The rod wanted here is the measuring element of a 2–20 µL pipette: it must displace 2.5 µL for each millimetre it moves, with its share of the volume error well under 1%. Its upper end is held in a moulded plastic head, 7 mm long. Measured down from the head's top face, an O-ring with a 1.7 mm bore stands still between 64.7 and 66 mm when the rod is at rest. The rod can rest 0.2 mm higher and travels 11 mm down. At full travel the air passage is narrowest, Ø1.85 mm, at 76 mm below the same face. The O-ring's drag, under 1 N, tries to pull the rod out of its head on every return. The rod runs in silicone grease, meets humid air, and is cleaned with ethanol and steam. The yearly quantity is 50,000.

2.5 mm² of section means Ø1.785. Volume follows the square of the diameter, so an error of 0.003 mm costs 2 × 0.003 / 1.785 = 0.34%. Centreless grinding of cut wire holds that, and a polish afterwards spares the seal. Stainless 316 resists the damp and the steam.

The rod is 67 mm long and starts 1.3 mm below the head's top face. Its full diameter then reaches 67.3 mm, which leaves 1.1 mm past the O-ring even at the highest rest. Its end, at 68.3 mm, stays above the passage's narrowest place.

The last millimetre tapers to about Ø1.1, so the rod enters the O-ring without cutting it. Near the top, a neck of Ø1.385 with sloped sides lies inside the head. The plastic fills it and locks the rod against the pull, and the grinding wheel can form it in the same profile.

The model, in build123d:

```python
"""Piston rod. Its upper end lies at z = 0, 1.3 mm below the head's top face, and it runs down along -z."""

from build123d import *

ROD_D, ROD_L, ROD_NECK = 1.785, 67, 0.2


def turned(*points):
    """A solid of revolution about z, from (radius, height) points; a third number rounds that corner."""
    half = Face(Wire.make_polygon([(r, 0, z) for r, z, *_ in points]))
    for r, z, corner in (point for point in points if len(point) == 3):
        half = half.fillet_2d(corner, half.vertices().sort_by_distance((r, 0, z))[:1])
    return Solid.revolve(half, 360, Axis.Z)


ROD_PROFILE = [(ROD_D / 2 - less, -z) for less, z in ((0, 0), (0, 1.5), (ROD_NECK, 1.8), (ROD_NECK, 3), (0, 3.3), (0, ROD_L - 1), (0.35, ROD_L))]

with BuildPart() as rod:
    add(turned((0, 0), *ROD_PROFILE, (0, -ROD_L)))

result = rod.part
```
